This sill runs under three front doors of an outdoor kiosk. Datum, in mm: the kiosk's left end, outer face and top of base.

- Base: M10 threads at 200, 1350 and 2450, 28 in. A floor starts 51 in.
- Posts stand 73 up, bolted from below with M10 at 68, 940, 1010 and 2630, 30 in.
- An equal section joins at the left corner. At 2665, under a post, another sill continues. Cross beams meet the back at 1060 and 2580.
- Door seals press on an upright face 50 in, above the posts' feet.
- Lock rods, 22 x 4.76, drop in at 801.5 and 1951.5, their outer faces 66.3 in. Wind pulls each outward with up to 670 N.
- Door stays turn on 12 mm rivets at 305, 1275 and 2365, 90 in, level with the top of the seal face, and pull sideways with 1.6 kN.

120 a year.

One strip of 3.04 mm S235, laser cut and bent four times, makes every surface the doors need: a 50 mm foot, a 73 mm front, a 50 mm ledge for the posts, a 25 mm step for the seals and a 60 mm top flange. It is powder coated after the ring of sills is welded.

The profile is open toward the inside, so a spanner reaches the base bolts and those under the posts.

Rods and stays load the top flange in its own plane, where sheet is stiff. A stay's rivet bears with 1600 / (12 x 3.04) = 44 MPa. The rivet holes are 12.5 mm, as the ring is coated before the rivets go in: 0.06 to 0.12 mm of powder on each wall leaves 12.38 to 12.26 mm. A 12.1 mm hole would close to 11.98 mm or less, and a 12 mm rivet would no longer enter. The rivet swells as its tail is upset, and takes up most of the play. The rod slots, 28 x 6.8 mm, start only 0.3 mm outside the rod, so a shut door hardly rattles; the spare room is on the inner side.

The left end is mitred for the corner. Its upright walls end square there, as a laser cuts them. The right end is square for the butt joint under the post.

CAD program (CadQuery, mm):

```python
"""Front long sill with its door rebate. x (or u) runs to the right from the middle of the kiosk, 1900 from its left end;
y (or v) runs inward from 10 behind the outer face; z = 0 is the ledge that meets the posts, 73 above the base.
The right end is spliced under a post."""

import cadquery as cq

FRAME_T = 3.04
PLATE_T = 4.76
FRAME_BEND_R = 4.5
CLEAR = {4: 4.5, 5: 5.5, 6: 6.6, 8: 9, 10: 11, 12: 13.5, 16: 17.5}  # clearance hole for each thread
LENGTH, SET_BACK = 3800, 10
WALL_X = LENGTH / 2 - SET_BACK
CORNER_POST_W, MID_POST_W, REBATE, LIP = 80, 170, 40, 25
LV_LEAF_W, TX_LEAF_W, WIDE_LEAF_W = 800, 760, 960
LV_POST_X = -WALL_X + CORNER_POST_W + LV_LEAF_W + MID_POST_W / 2
MV_POST_X = WALL_X - CORNER_POST_W - WIDE_LEAF_W - MID_POST_W / 2
ROOM_X = (LV_POST_X + MV_POST_X) / 2  # where the second and third doors meet
SILL_Z = 200
BASE_H = 127
RAIL_H, RAIL_FOOT_V, RAIL_TOP_V = SILL_Z - BASE_H, 40, 100
SILL_BOLT_V, SIDE_BOLT_U = 18, (550, 1700)
POST_BOLT_V, MID_POST_BOLT_U, CORNER_BOLT_U = 20, 35, 58
LV_DOOR_U = WALL_X - CORNER_POST_W - LV_LEAF_W / 2
DOORS = [  # u, width, hand, kind
    (-LV_DOOR_U, LV_LEAF_W, -1, "single"),
    (ROOM_X - TX_LEAF_W / 2, TX_LEAF_W, -1, "lap"),
    (ROOM_X + TX_LEAF_W / 2, TX_LEAF_W, 1, "pair"),
]
LOCK_IN = 110
ROD_U = 21.5
ROD_V = 56.3
ROD_W = 22
STAY_PIVOT_U = 215
STAY_PIVOT_V = 80
STAY_TAIL_D = 12


def at_corners(corners):
    """Picks the edges along the rail that pass through the given (v, z) corners."""
    return lambda edge: any(
        abs(edge.Center().y - v) < 0.01 and abs(edge.Center().z - z) < 0.01 for v, z in corners
    )


def holes(z, d, spots):
    """Drills through one thickness of sheet whose underside is at z."""
    return cq.Workplane("XY", origin=(0, 0, z)).pushPoints(spots).circle(d / 2).extrude(FRAME_T)


half = LENGTH / 2
start, end = -half, MV_POST_X
bend = FRAME_BEND_R + FRAME_T

# Section of bent sheet
section = [(RAIL_TOP_V, LIP), (REBATE, LIP), (REBATE, 0), (-SET_BACK, 0), (-SET_BACK, -RAIL_H), (RAIL_FOOT_V, -RAIL_H)]
other = [
    (RAIL_TOP_V, LIP - FRAME_T),
    (REBATE + FRAME_T, LIP - FRAME_T),
    (REBATE + FRAME_T, -FRAME_T),
    (FRAME_T - SET_BACK, -FRAME_T),
    (FRAME_T - SET_BACK, FRAME_T - RAIL_H),
    (RAIL_FOOT_V, FRAME_T - RAIL_H),
]
inside = [other[1], section[2], other[3], other[4]]
outside = [section[1], other[2], section[3], section[4]]

rail = (
    cq.Workplane("YZ", origin=(start, 0, 0))
    .polyline(section + other[::-1])
    .close()
    .extrude(end - start)
)
rail = rail.edges("|X").filter(at_corners(inside)).fillet(FRAME_BEND_R)
rail = rail.edges("|X").filter(at_corners(outside)).fillet(bend)

# Plan of a rail whose outer face, at v = -SET_BACK, ends half to each side
mitres = (
    cq.Workplane("XY", origin=(0, 0, -RAIL_H))
    .polyline([(-half, -SET_BACK), (half, -SET_BACK), (half - 200, 200 - SET_BACK), (200 - half, 200 - SET_BACK)])
    .close()
    .extrude(2 * RAIL_H)
)
rail = rail.intersect(mitres)

outer = (-SET_BACK, bend - SET_BACK)
square_ends = [
    ((-SET_BACK, FRAME_T - SET_BACK), (-RAIL_H, 0)),
    (outer, (-bend, 0)),
    (outer, (-RAIL_H, bend - RAIL_H)),
    ((REBATE - FRAME_BEND_R, REBATE + FRAME_T), (-FRAME_T, LIP)),
    ((REBATE, REBATE + bend), (LIP - bend, LIP)),
]  # webs and bends at the mitres
for vs, zs in square_ends:
    rail = rail.cut(
        cq.Workplane("XY")
        .box(SET_BACK + vs[1], vs[1] - vs[0], zs[1] - zs[0], centered=False)
        .translate((-half, vs[0], zs[0]))
    )

post_bolts = [
    CORNER_BOLT_U - WALL_X,
    LV_POST_X - MID_POST_BOLT_U,
    LV_POST_X + MID_POST_BOLT_U,
    MV_POST_X - MID_POST_BOLT_U,
]
rail = rail.cut(holes(-FRAME_T, CLEAR[10], [(u, POST_BOLT_V) for u in post_bolts]))

keepers = [
    (u - hand * (width / 2 - LOCK_IN) + ROD_U, ROD_V + PLATE_T / 2 + 0.7)
    for u, width, hand, kind in DOORS
    if kind != "lap"
]
rail = rail.cut(
    cq.Workplane("XY", origin=(0, 0, LIP - FRAME_T))
    .pushPoints(keepers)
    .rect(ROD_W + 6, PLATE_T + 2)
    .extrude(FRAME_T)
)

stays = [(u + hand * (width / 2 - STAY_PIVOT_U), STAY_PIVOT_V) for u, width, hand, kind in DOORS]
rail = rail.cut(holes(LIP - FRAME_T, STAY_TAIL_D + 0.5, stays))  # the rivets still enter after powder coating

sill_bolts = [side * u for u in SIDE_BOLT_U for side in (-1, 1) if start < side * u < end]
rail = rail.cut(holes(-RAIL_H, CLEAR[10], [(u, SILL_BOLT_V) for u in sill_bolts]))

result = rail
```
